A racing drone flies roof first at 240 km/h, so its cover takes about 8 N of air load. It also carries camera and antenna. Datum: centre of the lower rim, z up, front toward −y.

- It rests on a shell 54 mm square with 6 mm corners. Four posts on a 42 mm square end at z = 4 and take M3 x 10 screws from above.
- Camera: 26 mm square case, hinged across the body at y = −2, z = 3.5. It must tilt from upright to at least 25° forward, with a stop at each end.
- The camera's 3 mm pins go in from the sides, into metal clamps 6 x 6 x 7.5 mm at x = ±20.6, reaching up to z = 8. M3 set screws lock them from above.
- Antenna socket: 1/4-36 thread and 8 mm hexagon, leaning back 45°, its axis crossing z = 9 at y = 24.5. Its nut is drawn to 0.25 N m.
- Three leads cross the side walls at z = 3 to 3.5: the antenna's 1.4 mm coaxial tail at x = 27, y = 16.2, and the receiver's aerials, 2.2 mm thick at x = −16.4, y = 27 and 1.2 mm at x = 27, y = −16.
- Ten a year, no tooling.

Pockets at several angles and ten pieces a year suit printing, here in ASA for outdoor use. It is printed upside down, so the outer face lies on the bed.

The cover is 9 mm high with a 3 mm roof, hollow below. Bosses reach down to the posts, so the screws clamp onto metal posts and don't bend the roof.

The window is 30 mm wide, 2 mm more than the camera on each side. A 10 mm wide ledge at its front stops the camera's case just behind upright and again at 28° or more. It is drawn 0.23 mm clear of the upright case, as its edge may print 0.2 mm proud: with a gap of only 0.03 mm, the camera would then tilt only from 3.5° to 24.5°. An edge that prints true stops the case 3.4° behind upright and 30° forward; one 0.2 mm proud stops it at 0.5° and 28°. Both leave the needed tilt free, with no filing. The clamps sit in pockets open from below. The set screws' push on the pins stays within the metal clamps and doesn't load the print. Holes through the side walls admit the pins.

The antenna's hexagon seats in a matching pocket under a 2.5 mm wall, which keeps it from turning as the nut is drawn. An 11.5 mm well outside gives room for the spanner.

CAD program (build123d, mm):

```python
"""Body top."""

import math
from build123d import *

LOW = (Align.CENTER, Align.CENTER, Align.MIN)
HIGH = (Align.CENTER, Align.CENTER, Align.MAX)
CUT = Mode.SUBTRACT
M3_FREE = 3.2
PRINT_PLAY = 0.2  # what a printed hole or gap comes out small
STRAP_T = 1.5
PACK_H = 75
SKID_T = 1.5
GRIP_T = 1.5
TRAY_H = 8
PACK_Z = STRAP_T + SKID_T
GRIP_Z = PACK_Z + PACK_H
TRAY_Z = GRIP_Z + GRIP_T
FRAME_T = 6.35
FRAME_Z = TRAY_Z + TRAY_H
DECK = FRAME_Z + FRAME_T
BODY, POSTS, WALL = 54, 42, 1.6
BODY_R = (BODY - POSTS) / 2
SHELL_H, TOP_H, TOP_T = 31, 9, 3
POST_L = 35
SCREW_WELL_D, SCREW_WELL = 6.2, 2
WINDOW_W, WINDOW_FRONT, WINDOW_REAR, WINDOW_R = 30, -16, 14.5, (4, 6)
ROOF = DECK + SHELL_H + TOP_H
PIVOT_Y = -2
PIVOT_Z = ROOF - 5.5
CAMERA_W = 26
TILT_MOST = 28
SWING_RELIEF = 0.3  # under the roof, where the camera's shoulder passes its stop
PIN_D = 3
CLAMP_X = 20.6
CLAMP, CLAMP_TOP = (6, 6, 7.5), 4.5
SMA_Y, SMA_LEAN, SMA_SEAT, SMA_WALL, SMA_WELL = 24.5, 45, -3.5, 2.5, 11.5  # along the antenna, from the roof
SMA_HOLE = 6.5
SMA_AF = 8
SMA_BODY = (6.4, 5.5)
COAX_Y, COAX_Z = 16.2, (ROOF - 6, ROOF - 15)
AERIAL_OUT = [(-16.4, BODY / 2), (BODY / 2, -16)]


def polar(radius, angle):
    return radius * math.cos(math.radians(angle)), radius * math.sin(math.radians(angle))


def antenna_plane(base):
    """Square to the antenna, where it meets the roof; base is the roof's height."""
    return Plane(origin=(0, SMA_Y, base), x_dir=(1, 0, 0), z_dir=(0, *polar(1, 90 - SMA_LEAN)))


pivot = PIVOT_Z - DECK - SHELL_H
antenna = antenna_plane(TOP_H)
with BuildPart() as top:
    with BuildSketch():
        RectangleRounded(BODY, BODY, BODY_R)
    extrude(amount=TOP_H)
    chamfer(top.edges().group_by(Axis.Z)[-1], 0.5)
    with BuildSketch():  # hollow beneath, between the bosses
        RectangleRounded(BODY - 2 * WALL, BODY - 2 * WALL, BODY_R - WALL)
        with Locations((0, PIVOT_Y)):
            Rectangle(BODY, CLAMP[1] + 4, mode=CUT)
        with Locations((0, BODY / 2)):
            Rectangle(SMA_AF + 6, BODY - 2 * WINDOW_REAR, mode=CUT)
    extrude(amount=TOP_H - TOP_T, mode=CUT)
    with Locations((0, 0, POST_L - SHELL_H)), GridLocations(POSTS, POSTS, 2, 2):
        Cylinder(BODY_R - WALL + 0.3, TOP_H - 1 - (POST_L - SHELL_H), align=LOW)
    with BuildSketch() as window:
        with Locations((0, (WINDOW_FRONT + WINDOW_REAR) / 2)):
            Rectangle(WINDOW_W, WINDOW_REAR - WINDOW_FRONT)
        fillet(window.vertices().group_by(Axis.Y)[0], WINDOW_R[0])
        fillet(window.vertices().group_by(Axis.Y)[-1], WINDOW_R[1])
    extrude(amount=TOP_H, mode=CUT)
    chamfer(top.faces().sort_by(Axis.Z)[-1].inner_wires()[0].edges(), 0.5)
    stop = PIVOT_Y - CAMERA_W / 2 - PRINT_PLAY - 0.03  # the camera's case meets this edge at both ends of its tilt, past upright even if it prints proud
    relief = WINDOW_FRONT - SWING_RELIEF
    with BuildSketch(Plane.YZ):
        Polygon((stop, 0), (stop, 0.3), (relief, 0.3 + (stop - relief) / math.tan(math.radians(TILT_MOST))), (relief, TOP_H - TOP_T),
                (WALL - BODY / 2, TOP_H - TOP_T), (WALL - BODY / 2, 0), align=None)
    extrude(amount=5, both=True)
    with Locations((0, 0, TOP_H)):
        with GridLocations(POSTS, POSTS, 2, 2):
            CounterBoreHole((M3_FREE + PRINT_PLAY) / 2, SCREW_WELL_D / 2, SCREW_WELL)
        with Locations((0, PIVOT_Y)), GridLocations(2 * CLAMP_X, 0, 2, 1):
            Hole((M3_FREE + PRINT_PLAY) / 2)
    with Locations((0, PIVOT_Y)), GridLocations(2 * CLAMP_X, 0, 2, 1):  # pockets for the camera's clamps
        Box(CLAMP[0] + 0.2, CLAMP[1] + 0.2, pivot + CLAMP_TOP, align=LOW, mode=CUT)
    with Locations((0, PIVOT_Y, pivot)):
        Cylinder(PIN_D / 2 + 0.2, BODY, rotation=(0, 90, 0), mode=CUT)
    with Locations(antenna.offset(SMA_SEAT)):  # seat for the SMA bulkhead socket, with room for a box spanner
        Cylinder(SMA_WELL / 2, 15, align=LOW, mode=CUT)
        Cylinder((SMA_HOLE + PRINT_PLAY) / 2, SMA_WALL, align=HIGH, mode=CUT)
    with Locations(antenna.offset(SMA_SEAT - SMA_WALL)):
        Box(SMA_BODY[0] + 0.4, SMA_BODY[0] + 0.4, 12, align=HIGH, mode=CUT)
        with Locations((SMA_AF / 2, 0, -1.4)):
            Box(SMA_AF, 3, 12, align=HIGH, mode=CUT)
    with BuildSketch(antenna.offset(SMA_SEAT - SMA_WALL)):  # its hexagon seats here, and is kept from turning
        RegularPolygon(SMA_AF / 2 + PRINT_PLAY, 6, major_radius=False)
    extrude(amount=-12, mode=CUT)
    with Locations((0, WINDOW_REAR)):  # blunts the edge where its pocket meets the window
        Box(SMA_BODY[0] + 0.4, 2.4, TOP_H - TOP_T, align=LOW, mode=CUT)
    with Locations((BODY / 2, COAX_Y), *AERIAL_OUT):  # notches for the coaxial tail and the receiver's aerials
        Box(2 * WALL + 0.4, 2 * WALL + 0.4, COAX_Z[0] - DECK - SHELL_H + 1.8, align=LOW, mode=CUT)

result = top.part
```
